In ratcheting pipe shears, one thumb push of up to 50 N must lift two spring-loaded pawls off the blade's teeth, whose tips run at 55 mm radius. The part that does this turns on the blade's 5.95 mm bolt, 24.5 degrees clockwise seen from the front, in the 1.65 mm between the blade and the body's recess. From the bolt, with X towards the handles and Y up, the holding pawl's tip rests at (49, -21) and is pinned at (44.5, -44.5); the drive pawl is pinned at (65, -36.5), with a shoulder for lifting near (60, -16). A fixed 5 mm dowel crosses the path at (21.5, 0), and a 4.95 mm pin at (13, -24.5) may end the stroke. The part carries a thumb pad centred near (47, 12) and takes a 1.1 mm return spring's tip at 18 mm radius, 60 degrees; 30,000 a year, greased but unsealed.

With 1.65 mm of room, a flat plate that works as a cam is the simplest answer. It is 1.52 mm mild steel, pierced and blanked in one stroke, then blackened. It is left soft so that the pad's standoff can be clinched into its 4.2 mm hole.

- A ramp leads to an arc of 55.6 mm radius, which carries the holding pawl 0.6 mm beyond the tooth tips.
- Behind that arc stands a hook with a straight back. It meets the drive pawl's shoulder and lifts that pawl in the same stroke.
- A straight slot 7 mm wide clears the dowel by 1 mm at both ends of the stroke and by 0.5 mm half way.
- The lower edge meets the pin at the end of the stroke.
- A 3 mm hole beside the standoff takes a peg, so the pad cannot turn on its screw. A 2.4 mm hole takes the spring's tip.

The model, in FreeCAD:

```python
"""Release plate."""

import FreeCAD as App
import Part
from FreeCAD import Vector
from math import cos, radians, sin, sqrt


def polar(radius, angle, about=(0, 0)):
    return about[0] + radius * cos(radians(angle)), about[1] + radius * sin(radians(angle))


DOWEL = (21.5, 0)
RELEASE_DOWN = -24.5
PLATE_T = 1.52
PAD_SCREW, PAD_PEG, PLATE_HOOK = (47.1, 12.3), (41.3, 9.3), polar(18, 60)
PLATE = [(-8.5, -8.5, 8), (23, -14.6, 4), (39, -19.5, 6),
         (49.7, -15.3, 5), (*polar(55.6, -11), 10, 55.6),  # ramp and dwell for the holding pawl; the drive pawl's nose stays behind them
         (55.5, 3.8, 0.5), (58, 3.8, 0.5), (58, 2, 0.5), (59.3, 2, 0.6), (61.9, 9.5, 6), (63.1, 15, 2),  # the hook's back is the drive pawl's ramp, straight
         (49, 18.5, 5), (7, 22, 5), (-8.5, 6, 8)]
PLATE_SLOT, PLATE_SLOT_W = (DOWEL, polar(DOWEL[0], -RELEASE_DOWN)), 7  # clears the dowel
PEG_D = 3
HOOK_D = 2.4
STANDOFF_D = 4.2
BOLT_HOLE = 6
PLATE_HOLES = [((0, 0), BOLT_HOLE + 0.1), (PAD_SCREW, STANDOFF_D), (PAD_PEG, PEG_D), (PLATE_HOOK, HOOK_D)]


def outline(corners):
    """The closed outline through a list of corners, still sharp."""
    edges = []
    for a, b in zip(corners, corners[1:] + corners[:1]):
        start, end = Vector(a[0], a[1], 0), Vector(b[0], b[1], 0)
        if len(a) > 3:
            chord = end - start
            sagitta = a[3] - sqrt(a[3] ** 2 - (chord.Length / 2) ** 2)
            outward = Vector(chord.y, -chord.x, 0).normalize()
            middle = (start + end) * 0.5 + outward * sagitta
            edges.append(Part.Arc(start, middle, end).toShape())
        else:
            edges.append(Part.LineSegment(start, end).toShape())
    return Part.Wire(edges)


plate = Part.Face(outline(PLATE)).extrude(Vector(0, 0, PLATE_T))
for x, y, radius, *_ in PLATE:
    corner = Vector(x, y, PLATE_T / 2)
    edge = min(plate.Edges, key=lambda e: e.CenterOfMass.distanceToPoint(corner))
    plate = plate.makeFillet(radius, [edge])

for at, d in PLATE_HOLES:
    plate = plate.cut(Part.makeCylinder(d / 2, PLATE_T, Vector(*at, 0)))

p0, p1 = [Vector(*p, 0) for p in PLATE_SLOT]
along = (p1 - p0).normalize() * (PLATE_SLOT_W / 2)
side = Vector(-along.y, along.x, 0)
slot = Part.Wire([
    Part.Arc(p0 + side, p0 - along, p0 - side).toShape(),
    Part.LineSegment(p0 - side, p1 - side).toShape(),
    Part.Arc(p1 - side, p1 + along, p1 + side).toShape(),
    Part.LineSegment(p1 + side, p0 + side).toShape(),
])
plate = plate.cut(Part.Face(slot).extrude(Vector(0, 0, PLATE_T)))

result = plate
Part.show(result)
```
